- Holds the front of a dark grey polycarbonate shield above a truck's front panel.
- Datum: x forward from the truck's rear end, y to the left of its centre line, z from the floor.
- The panel's inner face is at x 884; its top edge is at z 1,245.
- The shield is 4 mm thick and begins just above z 1,250. From there it leans 20 degrees rearward. Its inner face starts on the line x 884, z 1,250.
- Three M3 screws enter from outside, 18 mm up the lean, at y -452, -202 and 48.
- A driver may push the shield's upper edge, 170 mm up the lean, with 200 N.
- The support must not show on the panel's outside.
- 150 a year, indoors.

One folded strip along the whole row of screws keeps the shield straight better than three separate lugs. It is 530 long, which is 15 beyond each end screw.

The lower leaf stands 25 high, of which 20 lies on the panel's inner face for welding. At z 1,250 the strip bends rearward by 20 degrees into a leaf 30 long, on which the shield lies flat. The screws sit 18 up, clear of the bend.

The hand's push makes 200 x 170 = 34 N m. The shield pulls on the strip only at its screws, and from each the load spreads over about 50 mm on its way down to the panel's edge, not over all 530. The hand may push right over one screw, and so thin a shield passes little of that on to the next screw, 250 away. One screw's 50 mm must then bear up to 34,000 / (50 x 3² / 6) = 453 MPa. S235 yields at 235 and S355MC at 355, so the strip as drawn, 3 mm thick, is too weak in either. It must be 4 mm thick and of S355MC, with the added 1 mm on its inner side, so that panel and shield stay where they are. That gives 34,000 / (50 x 4² / 6) = 255 MPa, which holds 1.4 times the push, and eight turns of thread for the M3 screws. Laser cutting and a single bend with 3 mm inside radius need no special tool at 150 a year.

The model, in build123d:

```python
"""Front tab."""

from math import acos, radians, sin, tan
from build123d import *

BODY_Y = 597
SKIN_T = 5
BODY_FRONT = 889
INNER_Y = BODY_Y - SKIN_T
SHIELD_LEAN = (20, 26)
SHIELD_Z = 1250


def path(points, closed=False):
    """Straights and arcs through corners (u, v) or (u, v, radius)."""
    corners, spans = [Vector(p[0], p[1]) for p in points], []
    for k, (p, here) in enumerate(zip(points, corners)):
        if len(p) < 3 or not p[2]:
            spans.append((here, None, here))
            continue
        a, b = (corners[k - 1] - here).normalized(), (corners[(k + 1) % len(corners)] - here).normalized()
        half = acos(a.dot(b)) / 2
        spans.append((here + a * (p[2] / tan(half)), here + (a + b).normalized() * (p[2] / sin(half) - p[2]), here + b * (p[2] / tan(half))))
    edges = []
    for k, (start, middle, end) in enumerate(spans):
        if middle is not None:
            edges.append(Edge.make_three_point_arc(start, middle, end))
        onward = spans[(k + 1) % len(spans)][0]
        if (closed or k + 1 < len(spans)) and (onward - end).length > 1e-6:
            edges.append(Edge.make_line(end, onward))
    return Wire(edges)


def poly(*points):
    area = sum(a[0] * b[1] - b[0] * a[1] for a, b in zip(points, points[1:] + points[:1]))
    return Face(path(points if area > 0 else points[::-1], closed=True))


def disc(d, at=(0, 0)):
    return Face(Wire.make_circle(d / 2, Plane((at[0], at[1], 0))))


def beside(points, t):
    """The line t to the left of a line of corners."""
    ways = [(Vector(b[0], b[1]) - Vector(a[0], a[1])).normalized() for a, b in zip(points, points[1:])]
    out = []
    for p, a, b in zip(points, ways[:1] + ways, ways + ways[-1:]):
        shift = Vector(-a.Y - b.Y, a.X + b.X) * (t / (1 + a.dot(b)))
        out.append((p[0] + shift.X, p[1] + shift.Y, p[2] - t * (1 if a.cross(b).Z > 0 else -1) if len(p) > 2 and p[2] else 0))
    return out


def strip(points, t):
    """The section of a bent sheet: a line of corners, and the thickness t to its left."""
    return poly(*points, *beside(points, t)[::-1])


def drill(plane, spots, d, depth):
    """Holes from the plane, against its normal; with a negative depth, along it."""
    extrude([plane * disc(d, at) for at in spots], -depth, mode=Mode.SUBTRACT)


SHIELD_AXIS, SHIELD_CORNER = Vector(-tan(radians(SHIELD_LEAN[0])), tan(radians(SHIELD_LEAN[1])), 1).normalized(), Vector(BODY_FRONT - SKIN_T, -INNER_Y, SHIELD_Z)
SHIELD_SIDE = Plane(SHIELD_CORNER, x_dir=(1, 0, 0), z_dir=Vector(1, 0, 0).cross(SHIELD_AXIS))  # its two flats, facing out
SHIELD_FRONT = Plane(SHIELD_CORNER, x_dir=(0, 1, 0), z_dir=Vector(0, 1, 0).cross(SHIELD_AXIS))
SHIELD_SCREWS = [(SHIELD_SIDE, [(u, 18) for u in (-245, -180, -115)]), (SHIELD_FRONT, [(u, 18) for u in (140, 390, 640)])]


def shield_tab(plane, spots):
    """Welded to the panel's inner face; its top leans with the shield."""
    out, first, last = Vector(plane.z_dir.X, plane.z_dir.Y).normalized(), spots[0][0] - 15, spots[-1][0] + 15
    with BuildPart() as p:
        extrude(Plane(SHIELD_CORNER + plane.x_dir * first, x_dir=out, z_dir=plane.x_dir * -1) * strip([(0, -25), (0, 0, 6), (30 * plane.y_dir.dot(out), 30 * plane.y_dir.Z)], 3), first - last)
        drill(plane, spots, 3, 3)
    return p.part


result = shield_tab(*SHIELD_SCREWS[1])
```
